The two jaws of a toy claw swing on a 5 mm steel pin, and this piece closes the pin's open end so that they can't slide off. With the jaws centred on it, the pin stands 3.2 mm out of the outer jaw arm, is knurled there and has a 0.4 mm lead at its tip. The arm's eye measures 8.2 mm outside and 5.2 mm inside, and turns against the cap by 34°.

Links swing past at the same height but never come nearer than 9.8 mm to the pin's axis. The pin and what it carries pull the jaws open by their weight, so a gram or so here is welcome. Fingers and sweets touch it. We use 100,000 a year, one per claw.

Weight is wanted and the piece is a plain ring, so steel is right, and a nut former makes it from wire at this volume without chips.

The bore is 4.95 mm. Pressed over the knurl it holds without thread or glue, and the pin's lead starts it straight. The ring is 3 mm thick and is pressed on until it is flush with the pin's tip. There it leaves the arm 0.2 mm of play, so the jaws swing freely, and grips all but the 0.4 mm lead.

Outside it measures 9.5 mm. That covers the 8.2 mm eye all round, so the arm always has a full face to turn against, and keeps 5 mm away from the links. It weighs about 1.2 g.

The outer edge has a 0.5 mm chamfer for fingers. The face toward the jaw stays flat. Tumbling removes burrs, and 5 µm of nickel protects it.

CAD program (CadQuery, mm):

```python
"""Hinge cap."""

import cadquery as cq

PRESS = 0.05
HINGE_D = 5
HINGE_HEAD_D, HINGE_HEAD_T, HINGE_CHAMFER = 9.5, 3, 0.5
HINGE_CAP_BORE = HINGE_D - PRESS  # on a knurl

result = (
    cq.Workplane("XY")
    .circle(HINGE_HEAD_D / 2)
    .circle(HINGE_CAP_BORE / 2)
    .extrude(HINGE_HEAD_T)
    .faces(">Z")
    .edges(cq.selectors.RadiusNthSelector(-1))
    .chamfer(HINGE_CHAMFER)
)
```
